Two cables drop through the floor of a robot's frame into a drive, and the slot's edge must not chafe them. The slot has round ends, 44 × 23 mm, in a 10 mm aluminium floor, and is reached from above. One cable is 11 mm thick, the other 7 mm. Both arrive with a 21 mm plug already fitted, which has to go through the slot first. The piece should also grip the cables, so that movement above doesn't reach the plugs. There may be some oil mist, at up to about 70 °C. Three to a robot, 750 a year.

Oil mist and gripping point to nitrile rubber, moulded in one piece. The body follows the slot but is 0.4 mm larger all round, 44.8 × 23.8 mm, so pushing it in squeezes the rubber onto both cables. It is 9 mm long and so ends inside the 10 mm floor. A flange 2.5 mm thick and 2.5 mm wider than the slot all round keeps it from falling through.

The holes are 11 and 7 mm, the cables' own sizes, with centres 18 mm apart, which leaves 9 mm of rubber between them. Since a 21 mm plug can't pass either hole, each hole has a 0.8 mm slit out to the long edge. The fitter passes the plugs through the bare slot, lays the cables in through the slits and presses the piece home. The slot then holds the slits shut.

The part in FreeCAD (millimetres):

```python
"""Grommet. Guards and grips two cables in the base's slot; each goes in through a slit"""

import FreeCAD as App
import Part
from FreeCAD import Vector

SLOT_SIZE = (44, 23)
POWER_CABLE, SIGNAL_CABLE, GROMMET = (11, -8), (7, 10), (9, 2.5, 0.4)  # diameter, place in the slot; length, flange, squeeze


def slot(length, width, z, high):
    r = width / 2
    x = length / 2 - r
    outline = Part.Wire([
        Part.LineSegment(Vector(-x, -r, z), Vector(x, -r, z)).toShape(),
        Part.Arc(Vector(x, -r, z), Vector(x + r, 0, z), Vector(x, r, z)).toShape(),
        Part.LineSegment(Vector(x, r, z), Vector(-x, r, z)).toShape(),
        Part.Arc(Vector(-x, r, z), Vector(-x - r, 0, z), Vector(-x, -r, z)).toShape(),
    ])
    return Part.Face(outline).extrude(Vector(0, 0, high))


long, flange, squeeze = GROMMET
plug, rim = [
    slot(SLOT_SIZE[0] + 2 * grow, SLOT_SIZE[1] + 2 * grow, z, high)
    for grow, z, high in ((squeeze, -long, long), (flange, 0, flange))
]
grommet = plug.fuse(rim).removeSplitter()

for d, x in (POWER_CABLE, SIGNAL_CABLE):
    hole = Part.makeCylinder(d / 2, 2 * long, Vector(x, 0, -long))
    slit = Part.makeBox(0.8, SLOT_SIZE[1], 2 * long, Vector(x - 0.8 / 2, 0, -long))
    grommet = grommet.cut(hole).cut(slit)

result = grommet.removeSplitter()
Part.show(result)
```
